This rotor turns the first stage of a two-stage oil-sealed vane pump and drives the second. Its z runs along the shaft from the chamber's motor-side wall, away from the motor.

- Chamber: grey iron, 80 mm bore, 51 mm long, centred 8.5 mm below the shaft axis. Gap at the top 0.05 mm, total end play 0.06 mm.
- Plain bearings in the iron: 22 mm bore from z = -13 to 0, and 26 mm bore from z = 51. Clearance 0.04 mm.
- Two vanes, each 8.05 mm thick, 50.85 long and 35 high, slide through the axis and enter from the side.
- Coupling disc from z = 59; its tongue, 7.85 mm wide and 3 high, enters the rotor.
- Seal sleeve: 16 mm bore, pressed on from z = -46 to -12.
- Drive hub: 14 mm bore, z = -82.4 to -64.4, with a 5 x 5 x 14 key and a set screw opposite.
- 3 N m at 1,500 rpm, oil up to 90 °C.
- Yearly need: 4,000.

One piece of C45 steel carries the vanes, both journals and the drive end. It is turned, milled and ground, and the vane slot is broached. Steel grows only slightly more than the iron chamber, so the end play lasts when hot.

- **Body.** At 62.9 mm it leaves 40 - 8.5 - 31.45 = 0.05 mm at the top of the bore. Its 50.94 mm length leaves 0.03 mm at each end.
- **Vane slot.** This is a closed window, 8.2 mm wide, right through the body. It runs only 0.3 mm past each end of the chamber, so the vanes never touch its ends, and solid steel beyond it joins the two halves of the body. An end mill roughs the slot out, but leaves corners of about 4 mm radius that would keep the square-ended vanes out. A broach then squares them, to 0.2 mm radius at most.
- **Sleeve seat.** The 16.02 mm seat grips the 16 mm sleeve, which stops at the 22 mm journal. The shaft before it is 15.8 mm or less, so the sleeve slides freely until it reaches its seat.
- **Drive end.** A step from 13.98 to 15.8 mm locates the hub. Between key seat and flat a 10 mm core remains: 16 x 3,000 / (π x 10³) = 15 MPa.

CAD program (build123d, mm):

```python
"""HV rotor."""

from build123d import *

GASKET_GAP = 0.4
KEY_W = 5
KEY_L = 14
KEY_SEAT = 4
BORE_D = 80
ROTOR_D = 62.9
HV_L = 51
HV_WALL = 20
END_PLAY = 0.03
JOURNAL_D, JOURNAL_L, STUB_D, STUB_L, RUNNING = 22, 12, 26, 8, 0.04
SLOT_W = 8.2
SLOT_OVER = 0.3
DRIVE_SLOT = 8
TONGUE_H = 3
SLEEVE_BORE = 16
SLEEVE_L = 34
PRESS = 0.02
SHAFT_D, SHAFT_L, SHAFT_FLAT, SLIP = 14, 82, 6, 0.02
HUB_Y = 44
HUB_L = 18
CUT = Mode.SUBTRACT


def level(z):
    return Plane.XY.offset(z)


def span(x0, y0, x1, y1, r=0):
    """Corners (x, y, radius) of a rectangle."""
    (x0, x1), (y0, y1) = sorted((x0, x1)), sorted((y0, y1))
    return [(x0, y0, r), (x1, y0, r), (x1, y1, r), (x0, y1, r)]


def rect(w, h, r=0, at=(0, 0)):
    return span(at[0] - w / 2, at[1] - h / 2, at[0] + w / 2, at[1] + h / 2, r)


def outline(corners):
    with BuildSketch(mode=Mode.PRIVATE) as sketch:
        Polygon(*[c[:2] for c in corners], align=None)
        for x, y, r in corners:
            if r:
                fillet(sketch.vertices().sort_by_distance((x, y, 0))[0], r)
    return sketch.face()


def prism(plane, corners, height, taper=0, mode=Mode.ADD, blend=0):
    """An outline, extruded; it narrows away from the plane by the taper, and blend rounds its top."""
    with BuildPart(mode=Mode.PRIVATE) as body:
        extrude(outline(corners), height, dir=(0, 0, 1))
        if taper:
            draft(body.faces() - body.faces().filter_by(Plane.XY), Plane.XY, taper if height > 0 else -taper)
        if blend:
            fillet(body.edges().group_by(Axis.Z)[-1], blend)
    add(plane * body.part, mode=mode)


def turned(profile, at=Location(), mode=Mode.ADD):
    """A profile of (diameter, z), revolved."""
    with BuildPart(mode=Mode.PRIVATE) as body:
        revolve(Plane.XZ * outline([(d / 2, z, 0) for d, z in profile]), Axis.Z)
    add(at * body.part, mode=mode)


STUB = STUB_D - RUNNING
SLEEVE_END, HUB_SEAT = -JOURNAL_L - SLEEVE_L, -HV_WALL - GASKET_GAP - HUB_Y
HV_ROTOR = [(SHAFT_D - SLIP, -SHAFT_L, HUB_SEAT), (SLEEVE_BORE - 0.2, HUB_SEAT, SLEEVE_END - 2),  # diameter, from, to
            (SLEEVE_BORE + PRESS, SLEEVE_END, -JOURNAL_L), (JOURNAL_D - RUNNING, -JOURNAL_L, END_PLAY),
            (ROTOR_D, END_PLAY, HV_L - END_PLAY), (STUB, HV_L - END_PLAY, HV_L + STUB_L)]


def stepped(steps):
    return [(d, z) for d, *ends in steps for z in ends]


def rotor(steps, stage):
    """The vane slot is a window along x, which both journals bridge."""
    turned([(0, steps[0][1]), *stepped(steps), (0, steps[-1][2])])
    prism(level(-SLOT_OVER), rect(BORE_D, SLOT_W), stage + 2 * SLOT_OVER, mode=CUT)


def make_key():
    with BuildPart() as p:
        with BuildSketch(Plane.YZ.offset(KEY_SEAT)):
            SlotOverall(KEY_L, KEY_W, rotation=90)
        extrude(amount=KEY_W)
    return p.part


with BuildPart() as p:
    rotor(HV_ROTOR, HV_L)
    prism(level(HV_L + STUB_L), rect(DRIVE_SLOT, BORE_D), -TONGUE_H, mode=CUT)
    prism(level(-SHAFT_L), span(-SHAFT_FLAT, -SHAFT_D, -SHAFT_D, SHAFT_D), KEY_L, mode=CUT)
    add(Pos(0, 0, HUB_SEAT - HUB_L / 2) * make_key(), mode=CUT)

result = p.part
```
